A universal joint drives a 42-tooth conical gear of module 2 in a robot's wrist through this shaft, which passes up to 4.4 N m at 850 rpm. From the joint's centre, its yoke has a 12 mm bore from 23 to 36.5 mm with a 4 mm cross pin at 29 mm; an M15 × 1 nut sits at 37 to 42 mm and clamps two 15 × 32 × 9 mm angular bearings, with a 2 mm ring between them, up to 62 mm. The mesh is centred at 68.1 mm, 14.6 mm from the shaft's axis, and gives a 3:1 reduction. The finished unit goes in through a 38 mm bore and runs in grease; 200 a year, with no tooth grinding.

A 3:1 reduction to 42 teeth needs 14 here. So few would be undercut at a 20° pressure angle, so the teeth are shifted outward by 0.3 modules, which also gives the 14.6 mm mesh radius. Tips are 32.4 mm across and pass the 38 mm bore.

Each tooth works three times per turn of the gear, so I want the deepest hard case here. Shaft and teeth are one piece of 16MnCr5: turned, hobbed, then case-hardened at the head only. The small head moves little in the quench, and the mesh is set afterwards. The bearing seats are ground.

The face is 9 mm wide and starts 1.6 mm beyond the bearings, which keeps the overhang short. An 18.5 mm shoulder there takes the clamping force of the nut.

A relief 13.4 mm across ends the M15 thread before the 15 mm bearing seat. At the 12 mm end, the 4 mm pin carries 4.4 / 0.012 = 370 N at each side.

The part in build123d (millimetres):

```python
"""Roll pinion."""

import math
from collections import namedtuple
from build123d import *

Ring = namedtuple("Ring", "d D w")  # bore, outside, width


def sin(degrees):
    return math.sin(math.radians(degrees))


def cos(degrees):
    return math.cos(math.radians(degrees))


def tan(degrees):
    return math.tan(math.radians(degrees))


PLATFORM_R = 80
SEAT = 0.01
KEYED = 0.02
B7002 = Ring(15, 32, 9)
YOKE_BORE = 12
YOKE_PIN = 29
YOKE_END = 36.5
YOKE_SHAFT = 23
CROSS_PIN_D = 4
INPUT_TILT, INPUT_MODULE, PINION_TEETH, PINION_SHIFT, PINION_WIDTH, PINION_BLEND = 20, 2, 14, 0.3, 9, 1
GEAR_R = (35, 39, 43)
STUB = 0.8
BACKLASH = 0.02
PINION_R = INPUT_MODULE * (PINION_TEETH / 2 + PINION_SHIFT)
PINION_AT = [(PLATFORM_R - PINION_R * cos(INPUT_TILT) - r) / sin(INPUT_TILT) for r in GEAR_R]
INPUT_END = 62
PRELOAD_RING, PINION_NUT, PINION_RELIEF = Ring(15.1, 20, 2), Ring(15, 25, 5), Ring(13.4, 15, 2)
INPUT_BEARING = INPUT_END - 2 * B7002.w - PRELOAD_RING.w
HANGING, STANDING = (Align.CENTER, Align.CENTER, Align.MAX), (Align.CENTER, Align.CENTER, Align.MIN)


def polygon(plane, points):
    return Face(Wire.make_polygon([plane.from_local_coords(p) for p in points]))


def stepped(start, outside, inside=(), edge=0.5):
    """Half section of a turned piece from z = start: steps of (diameter, to z), or (from diameter, to diameter, to z) for a taper. Square outer corners get a lead-in."""
    def chain(steps):
        points, z = [], start
        for *ds, end in steps:
            points += [Vector(ds[0] / 2, z), Vector(ds[-1] / 2, end)]
            z = end
        return points

    loop = chain(outside) + chain(inside or [(0, outside[-1][-1])])[::-1]
    loop = [p for p, q in zip(loop, loop[1:] + loop[:1]) if (p - q).length > 1e-6]
    way, points = math.copysign(1, outside[-1][-1] - start), []
    for before, p, after in zip(loop[-1:] + loop, loop, loop[1:] + loop[:1]):
        a, b = p - before, after - p
        size = min(edge, 0.4 * a.length, 0.4 * b.length)
        square = p.X > 0 and size > 0.1 and way * a.normalized().cross(b.normalized()).Z > 0.99
        points += [p - a.normalized() * size, p + b.normalized() * size] if square else [p]
    return polygon(Plane.XZ, points)


def drill(plane, spots, d, depth):
    """Holes under the plane, or under each of several; a negative depth goes up from it."""
    with Locations(*(p.location * Pos(*spot) for p in (plane if isinstance(plane, list) else [plane]) for spot in spots)):
        Cylinder(d / 2, abs(depth), align=HANGING if depth > 0 else STANDING, mode=Mode.SUBTRACT)


def edges_at(piece, z):
    return [e for e in piece.edges() if abs(e.bounding_box().min.Z - z) < 0.01 and abs(e.bounding_box().max.Z - z) < 0.01]


def spaced(first, last, count=10):
    return [first + (last - first) * k / (count - 1) for k in range(count)]


def involute(angle):
    return math.tan(angle) - angle


def toothed(z, teeth, flank, first):
    """A gear's outline from the flank of one gap; that gap lies at the angle first."""
    edges = []
    for k in range(teeth):
        at = lambda i, side, step=0: (flank[i][0] * cos(a := first + 360 * (k + step) / teeth + side * flank[i][1]), flank[i][0] * sin(a), z)
        edges += [Edge.make_spline([at(i, side) for i in range(len(flank))], parameters=list(range(len(flank)))) for side in (-1, 1)]
        edges += [Edge.make_line(at(0, -1), at(0, 1)), Edge.make_line(at(-1, 1), at(-1, -1, 1))]
    return Face(Wire(edges))


PINION_THREAD = YOKE_END + 0.2, INPUT_BEARING - PINION_RELIEF.w / 2


def pinion_blank(axis):
    start = PINION_AT[axis] - PINION_WIDTH / 2
    return stepped(YOKE_SHAFT, [(YOKE_BORE - KEYED, PINION_THREAD[0]), (PINION_NUT.d, PINION_THREAD[1]), (PINION_RELIEF.d, PINION_THREAD[1] + PINION_RELIEF.w), (B7002.d + SEAT, INPUT_END),
                                (18.5, start), (2 * (PINION_R + STUB * INPUT_MODULE), start + PINION_WIDTH)], edge=0.3)


def pinion_gap():
    """One flank from root to tip, as (radius, degrees from the gap's middle)."""
    r, pressure = INPUT_MODULE * PINION_TEETH / 2, math.radians(20)
    half = (INPUT_MODULE * (math.pi / 2 - 2 * PINION_SHIFT * tan(20)) + BACKLASH / 2) / (2 * r)
    radii = spaced(PINION_R - 1.25 * INPUT_MODULE, PINION_R + INPUT_MODULE)
    return [(q, math.degrees(half - involute(pressure) + involute(math.acos(min(1, r * cos(20) / q))))) for q in radii]


axis = 2

with BuildPart() as shaft:
    revolve(pinion_blank(axis), Axis.Z)
    fillet(min(edges_at(shaft, PINION_AT[axis] - PINION_WIDTH / 2), key=lambda edge: edge.length), PINION_BLEND)
    extrude(toothed(0, PINION_TEETH, pinion_gap(), 180 / PINION_TEETH), 100, dir=(0, 0, 1), mode=Mode.INTERSECT)
    drill(Plane((0, YOKE_BORE, YOKE_PIN), z_dir=(0, 1, 0)), [(0, 0)], CROSS_PIN_D, 2 * YOKE_BORE)

result = shaft.part
```
